The fixed jaw plate of a rock crusher is lowered into the frame from above and needs something to stand on. Design that support.

- It lies against the rear face of the front wall, between side walls 680 mm apart.
- Its top is 60 mm above the frame's sole and 460 mm below the centre of the key that locates the plate.
- The plate is solid to 70 mm from the wall's face; its tooth tips reach 95 mm. A 16 mm bevel runs along its lower back edge.
- Rock and weight together press down with an estimated 130 kN at most.
- Within 40 mm of each side wall, nothing may reach more than 108 mm from the front wall, because the cheek plates sink there.
- Nothing may reach below the sole.
- The top can't be machined once it is in the frame.
- 60 are needed a year, for dusty outdoor sites.

A length of flat bar does this job. Its rolled face is flat enough to stand a plate on, so it needs no machining in the frame, and sawing to 680 mm is all the cutting.

The bar is 76.2 mm wide. That carries the plate's whole solid thickness of 70 mm, yet stays 19 mm behind the tooth tips and so out of the falling rock. It also stops 32 mm short of the cheek plates.

The thickness is 38.1 mm. The plate bears between its bevel and the tooth roots, on average 43 mm from the wall, which bends the bar at its root with 130 000 × 43 / (680 × 38.1² / 6) = 34 MPa. Mild steel S235 is ample for that and welds easily to the walls.

CAD program (CadQuery, mm):

```python
"""Plate ledge. The origin is the middle of its underside, 21.9 above the frame's sole and 38.1 behind the front wall's rear face."""

import cadquery as cq

T38 = 38.1
WALL_IN = 340
LEDGE_W = 76.2  # carries the fixed plate; set from the wall's keyway by a gauge

length = 2 * WALL_IN
width = LEDGE_W
thickness = T38

result = cq.Workplane("XY").box(length, width, thickness, centered=(True, True, False))
```
